Background: a welding torch lies in a half-round trough on its holder. This part closes the other half and must come off quickly when a torch is changed. Take the torch's axis as datum.

- Torch shank: 24 mm in diameter, 36 long, with thicker torch body behind it.
- Holder: a flat face 0.5 mm beyond the axis, 44 wide and 36 long, with four M5 threads 12 deep. They lie 20 apart along the axis and 32 across.
- The shank must be gripped before the two faces can meet.
- Torch and cable push with up to 100 N in any direction.
- Spatter falls on it, so the screws' heads should not stand out.
- One per robot, 400 a year.

The grip comes from a gap. The cap's face stops 0.5 mm short of the axis, as the holder's does, so 1 mm stays open and the screws' whole force goes into the shank.

The block is 44 × 36, to match the holder, and 21.5 thick. That leaves 10 mm of metal over the shank, which keeps the cap from bowing. The half-round trough has the shank's own 24 mm.

Four M5 × 25 sit in counterbores 7.5 deep, which sink their heads out of the spatter. Under each head 14 mm of metal remains, and about 10 mm of thread reaches into the holder. At the split, 1.25 mm remains between holes and trough.

The outer edges along the torch have 2 mm chamfers, which the counterbores just cut into. It is a plain block with straight cuts, so it is milled from 6061-T6 bar.

The part in OpenSCAD (millimetres):

```openscad
// Holder cap. Drawn onto the torch's shank by four screws across a gap.

$fn = 96;

LEAD_IN = 0.5;
CLEARANCE = 5.5;  // M5
HEAD = 8.5;       // M5

HOLDER_WIDTH = 44;
CLAMP_LENGTH = 36;
CAP_THICK = 22;
CLAMP_GAP = 1;
CAP_CHAMFER = 2;
TORCH_SHANK = 24;

CAP_SCREW_GRIP = 15;
CAP_SCREW_SEAT = -14.5;
CAP_SCREW_SUNK = 8;

module bore(d, z0, z1) {
    translate([0, 0, z0]) cylinder(d = d, h = z1 - z0);
}

// Clearance hole, with a counterbore that reaches so far above the head's seat.
module cleared(grip, sunk) {
    bore(CLEARANCE, -grip - LEAD_IN, LEAD_IN);
    bore(HEAD + 1, 0, sunk);
}

module profile() {
    polygon([
        [-CLAMP_GAP / 2, -HOLDER_WIDTH / 2],
        [-CLAMP_GAP / 2, HOLDER_WIDTH / 2],
        [-CAP_THICK + CAP_CHAMFER, HOLDER_WIDTH / 2],
        [-CAP_THICK, HOLDER_WIDTH / 2 - CAP_CHAMFER],
        [-CAP_THICK, -HOLDER_WIDTH / 2 + CAP_CHAMFER],
        [-CAP_THICK + CAP_CHAMFER, -HOLDER_WIDTH / 2]
    ]);
}

module cap() {
    difference() {
        linear_extrude(CLAMP_LENGTH, center = true) profile();
        bore(TORCH_SHANK, -CLAMP_LENGTH, CLAMP_LENGTH);
        for (y = [-16, 16], z = [-10, 10])
            translate([CAP_SCREW_SEAT, y, z])
                rotate([0, -90, 0])
                    cleared(CAP_SCREW_GRIP, CAP_SCREW_SUNK);
    }
}

cap();
```
